This duct takes 1.5 l/s from a pool robot's pump, by way of a turning hood, to outlets at both ends, whose jet has to push with at least 2.5 N. From the pump's axis and the top of four posts at ±58 and ±56 mm, with 7 mm spigots 2.3 mm high and 9.5 mm bosses of the robot's dome that clamp the duct from above, the hood is 68.8 mm across, 29.3 mm high and open at one side from 2.5 to 25.8 mm; it needs a bearing for its blind centre bore, which is 7.3 mm at the top, 6.7 mm at its floor 0.1 mm up, and may lift by 0.4 mm. At each end a flap 37 mm wide hinges at 70.5 mm, 26.5 mm up, on 3.4 mm pins out to ±23.5 mm, and shuts with its inner face on an R127.5 arc about a point at 19 and −91.5 mm, its tip at 108 mm. The robot's top panel keeps these pins down from above and leaves an opening over each hinge, 38 mm wide and up to 33.6 mm, which the duct has to screen from behind. All of it is flooded with pool water, and 50,000 are made a year.

The thrust sets the passage. About 34 × 24.5 mm at the outlet makes 1.8 m/s of 1.5 l/s, and 1.5 × 1.8 = 2.7 N. Two such passages leave a round chamber, which keeps about 0.75 mm round the hood.

ABS is enough inside the robot, injection moulded with 2.5 mm walls, which run from 2.3 to 3.3 mm along the passages, as the slides taper. The core forms the chamber, and one slide from each end forms a passage. A hollow spigot hangs from the roof, 7 mm thick and tapering with the hood's bore. Its 1.6 mm tip ends 0.5 mm above the posts, so the hood lifts 0.4 mm against a point with little friction.

The ends are cut to the flap's arc and form its seat. Beside them, cheeks carry notches for the pins, open at the top so that the flaps drop in. The four post slots point at the pump's axis with 0.85 mm of play each way, so the duct stays centred even if the mouldings shrink differently.

The part in CadQuery (millimetres):

```python
"""Twin duct. Z is up along the pump's axis, and the top of the posts lies at Z = 130."""

import math
import cadquery as cq

WALL = 2.5
DRIVE_SCREWS = [(sx * 58, sy * 56) for sx in (1, -1) for sy in (1, -1)]
FLOOR_CENTRE, FLOOR_R = (19, 38.5), 130  # x and z of the centre of the flap's arc, and the radius of its outer face
FLAP_W = 37
FLAP_HINGE_X = 70.5
FLAP_PIN_D = 3.5
FLAP_HINGE_Z = FLOOR_CENTRE[1] + math.sqrt((FLOOR_R - WALL / 2) ** 2 - (FLAP_HINGE_X - FLOOR_CENTRE[0]) ** 2)
LINTEL_Z = 163.6  # top of the panel's opening over each hinge
HOOD_Z = (125.5, 159.3)
SPIGOT_D = 7
SPIGOT_TIP_D = 1.6
SPIGOT_TIP_Z = 130.5
DUCT_Z, DUCT_R, DUCT_Y, DUCT_ROOF, DUCT_END = 130, 35.1, 16.5, 157, 104
THIN_ROUND = 1.2
RIB_ROUND = 0.75


def slope(degrees):
    return math.tan(math.radians(degrees))


def turn(part, degrees):
    return part.rotate((0, 0, 0), (0, 0, 1), degrees)


def block(x0, x1, y0, y1, z0, z1, draft=1.0):
    """A block that has these sizes at z0 and narrows toward z1."""
    dx, dy, h = x1 - x0, y1 - y0, z1 - z0
    d = h * slope(draft)
    return cq.Workplane("XZ", origin=(x0, y1, z0)).wedge(dx, h, dy, d, d, dx - d, dy - d, centered=False)


def peg(d, z0, z1, draft=0.75):
    """A round peg of diameter d at z0 that narrows toward z1."""
    h = abs(z1 - z0)
    cone = cq.Solid.makeCone(d / 2, d / 2 - h * slope(draft), h, cq.Vector(0, 0, z0), cq.Vector(0, 0, z1 - z0))
    return cq.Workplane(obj=cone)


def is_inside_corner(solid, edge):
    """Whether the edge is a sharp inside edge of the solid."""
    middle = edge.positionAt(0.5)
    normals = [face.normalAt(middle) for face in edge.ancestors(solid, "Face").Faces()]
    a, b = normals[0], normals[-1]
    return a.dot(b) < 0.65 and solid.isInside(middle + (a - b) * 0.01)


def under_floor(depth):
    """Everything under the arc of the +X flap's outer face, lowered by depth."""
    x, z = FLOOR_CENTRE
    return cq.Workplane("XZ", origin=(x, 60, z)).circle(FLOOR_R - depth).extrude(120)


POST_R = math.hypot(*DRIVE_SCREWS[0])
POST_SPIGOT_D = 7
POST_SLOT_PLAY = 0.7  # each way, besides 0.15 all round: the duct's four slots point at the pump's axis, so they centre it however the two mouldings shrink
DUCT_TOP = HOOD_Z[1] + 1.2
DUCT_BACK_X = FLAP_HINGE_X - 2.4


def duct_passage():
    """From the chamber out to the +X mouth."""
    x0, x1, r = 25, 115, 2
    z0, z1 = DUCT_Z + 2.2, DUCT_ROOF + 0.6
    width, height = 2 * (DUCT_Y + 0.9), z1 - z0
    d = (x1 - x0) * slope(0.55)
    inner = cq.Sketch().rect(width - 2 * d, height - 2 * d).vertices().fillet(r - d)
    mouth = cq.Sketch().rect(width, height).vertices().fillet(r)
    return (
        cq.Workplane("YZ", origin=(x0, 0, (z0 + z1) / 2))
        .placeSketch(inner, mouth.moved(cq.Location((0, 0, x1 - x0))))
        .loft(ruled=True)
    )


def duct_chamber():
    r = SPIGOT_D / 2
    spigot = (
        cq.Workplane("XZ")
        .polyline([(0, DUCT_TOP + 1), (r, DUCT_TOP + 1), (r - 0.29, SPIGOT_TIP_Z + 1.8), (SPIGOT_TIP_D / 2, SPIGOT_TIP_Z), (0, SPIGOT_TIP_Z)])
        .close()
        .revolve(360, (0, 0, 0), (0, 1, 0))
    )
    return peg(2 * DUCT_R, DUCT_Z, DUCT_TOP, draft=0.65).cut(spigot).faces(">Z").edges().fillet(THIN_ROUND)


def make_arm():
    z0, wide, r = DUCT_Z, DUCT_Y + 3.4, FLAP_PIN_D / 2 + 0.1
    # the flap's seat
    seat = (
        cq.Workplane("XY")
        .box(120 - DUCT_BACK_X, 60, 171 - z0, centered=False)
        .translate((DUCT_BACK_X, -30, z0 - 1))
        .cut(under_floor(WALL + 0.05))
    )
    arm = (
        block(20, DUCT_END, -wide, wide, z0, DUCT_ROOF + 2.9, 0.65)
        .cut(seat)
        .union(block(DUCT_BACK_X - 2.2, DUCT_BACK_X + 0.1, -wide + 0.6, wide - 0.6, DUCT_ROOF + 2, LINTEL_Z + 0.3))
    )
    # cheeks with the notches for the flap's pins
    cheek = block(FLAP_HINGE_X - 4.2, FLAP_HINGE_X + 3.4, FLAP_W / 2 + 0.2, FLAP_W / 2 + 2.7, z0, FLAP_HINGE_Z + 1.2, 0.65)
    notches = (
        cq.Workplane("XZ", origin=(FLAP_HINGE_X, 30, FLAP_HINGE_Z))
        .moveTo(-r, 20)
        .lineTo(-r, 0)
        .threePointArc((0, -r), (r, 0))
        .lineTo(r, 20)
        .close()
        .extrude(60)
    )
    return arm.union(cheek).union(cheek.mirror("XZ")).cut(notches)


def make_duct():
    z0 = DUCT_Z
    screw_angles = [math.degrees(math.atan2(y, x)) for x, y in DRIVE_SCREWS]
    lug = (
        cq.Workplane("XY", origin=(POST_R - 22, 0, z0))
        .slot2D(2 * (22 + POST_SLOT_PLAY) + 14, 14)
        .moveTo(22, 0)
        .slot2D(2 * POST_SLOT_PLAY + POST_SPIGOT_D + 0.3, POST_SPIGOT_D + 0.3)
        .extrude(WALL)
    )
    rib = block(DUCT_R + 1, POST_R - 8, -1, 1, z0 + 1, z0 + 9)
    arm = make_arm()
    passage = duct_passage()

    duct = cq.Workplane("XY", origin=(0, 0, z0)).circle(DUCT_R + 7).extrude(WALL)
    for angle in screw_angles:
        duct = duct.union(turn(lug, angle))
    duct = duct.union(peg(2 * (DUCT_R + WALL), z0, DUCT_TOP + WALL, draft=0.65)).union(arm).union(turn(arm, 180))
    for angle in screw_angles:
        duct = duct.union(turn(rib, angle))

    solid = duct.solids().val()
    duct = (
        duct.edges()
        .filter(lambda e: e.positionAt(0.5).z > z0 + WALL - 0.01 and abs(e.positionAt(0.5).x) < DUCT_BACK_X - 5)
        .filter(lambda e: is_inside_corner(solid, e))
        .fillet(RIB_ROUND)
    )
    return (
        duct.cut(duct_chamber())
        .cut(passage)
        .cut(turn(passage, 180))
        .cut(peg(SPIGOT_D - 3.4, DUCT_TOP + WALL, SPIGOT_TIP_Z + 3.5, draft=0.6))  # cores the spigot
    )


result = make_duct()
```
